The rear wall of a pump's inverter box carries its mains and signal connections. The datum is the box's lower corner on the motor's side, x across and z up; the box is 181 mm high. A chassis wall ends at x = 1.5, and a removable side cover has its inner face at x = 112.5. The chassis offers M3 threads at (24, 10), (92, 10) and (64.5, 171). Two of the cover's four M3 screws enter sideways, 10 mm inside the rear face, at z = 27 and 154, and need threads here. A C14 inlet of 27 × 19.5 mm with screws 40 mm apart sits at (81, 35); two nine-pin sockets with screws 25 mm apart sit at (80, 100) and (80, 128). Two M4 earth studs are needed at (80, 70) and (98, 82). Users push and pull plugs daily. Volume: 3,000 a year, IP20.

Everything here is holes in a flat wall plus one edge for the cover, so it is laser-cut from 1.5 mm 304 stainless steel and bent once. Stainless needs no paint, so the earth studs and toothed washers find bare metal.

The wall runs the full 181 mm height and starts 0.2 mm from the chassis wall. Along the cover's side a lip turns 16 mm inward, measured from the rear face. It lies against the cover and stiffens the wall against plugs. Two 4.2 mm holes in it take clinch nuts, since 1.5 mm of sheet is too thin for a lasting M3 thread. The lip stops 3 mm short of both ends.

The inlet's cut-out is 27.5 × 20 mm, 0.25 mm clear all round. The sockets get 19.6 × 11.2 mm each. All holes in the wall stay more than 6 mm from the bend.

The model, in CadQuery:

```python
"""Socket panel."""

import math
import cadquery as cq


def polar(r, angle):
    return r * math.cos(math.radians(angle)), r * math.sin(math.radians(angle))


BOX_W, BOX_D, BOX_H, SHEET, BEND_R, SEAM = 114, 140, 181, 1.5, 1.5, 0.2
FOLD = SHEET + BEND_R
TAB_SCREW = 10
TAB_XS = (24, 92)
LIP = 16
CLINCH_HOLE = 4.2
GRILLE_AT = (64.5, 70)
REAR_SCREWS = [(GRILLE_AT[0], BOX_H - TAB_SCREW), *((x, TAB_SCREW) for x in TAB_XS)]
SIDE_SCREWS = [(BOX_D - TAB_SCREW, z) for z in (27, BOX_H - 27)]  # two of the cover's four; the others are at the box's front
MAINS_AT = (81, 35)
MAINS_CUT = (27.5, 20)
MAINS_PITCH = 40
DSUBS, DSUB_CUT, DSUB_PITCH = [(80, 100), (80, 128)], (19.6, 11.2), 25  # IEC 60807 nine-pin
MAINS_HOLES = [(MAINS_AT[0] + s * MAINS_PITCH / 2, MAINS_AT[1]) for s in (-1, 1)]
JACK_HOLES = [(x + s * DSUB_PITCH / 2, z) for x, z in DSUBS for s in (-1, 1)]
EARTH_HOLES = [(80, 70), (98, 82)]  # studs for the mains' earth and the motor's


def rear():
    """The outer face of the panel, looking into the box."""
    return cq.Workplane("XZ", origin=(0, BOX_D, 0))


def window(points, size):
    """Cutters for rounded openings in the panel."""
    return rear().pushPoints(points).rect(*size).extrude(SHEET).edges("|Y").fillet(2)


def holes(points, d):
    """Cutters for round holes in the panel."""
    return rear().pushPoints(points).circle(d / 2).extrude(SHEET)


# An end wall of the box, with a lip for the cover.
left, right = SHEET + SEAM, BOX_W - SHEET - FOLD
panel = cq.Workplane("XY").box(right - left, SHEET, BOX_H, centered=False).translate((left, BOX_D - SHEET, 0))

# A bend and its flat leg
bend_y = BOX_D - FOLD
outer_mid, inner_mid = polar(FOLD, 45), polar(BEND_R, 45)
lip = (
    cq.Workplane("XY", origin=(0, 0, FOLD))
    .moveTo(right, BOX_D)
    .threePointArc((right + outer_mid[0], bend_y + outer_mid[1]), (right + FOLD, bend_y))
    .lineTo(right + FOLD, BOX_D - LIP)
    .lineTo(right + BEND_R, BOX_D - LIP)
    .lineTo(right + BEND_R, bend_y)
    .threePointArc((right + inner_mid[0], bend_y + inner_mid[1]), (right, BOX_D - SHEET))
    .close()
    .extrude(BOX_H - 2 * FOLD)
)

lip_holes = (
    cq.Workplane("YZ", origin=(BOX_W - SHEET, 0, 0))
    .pushPoints(SIDE_SCREWS)
    .circle(CLINCH_HOLE / 2)
    .extrude(-SHEET)
)

result = (
    panel.union(lip)
    .cut(window([MAINS_AT], MAINS_CUT))
    .cut(window(DSUBS, DSUB_CUT))
    .cut(holes(REAR_SCREWS, 3.6))
    .cut(lip_holes)
    .cut(holes(MAINS_HOLES, 3.4))
    .cut(holes(JACK_HOLES, 3.2))
    .cut(holes(EARTH_HOLES, 4))
)
```
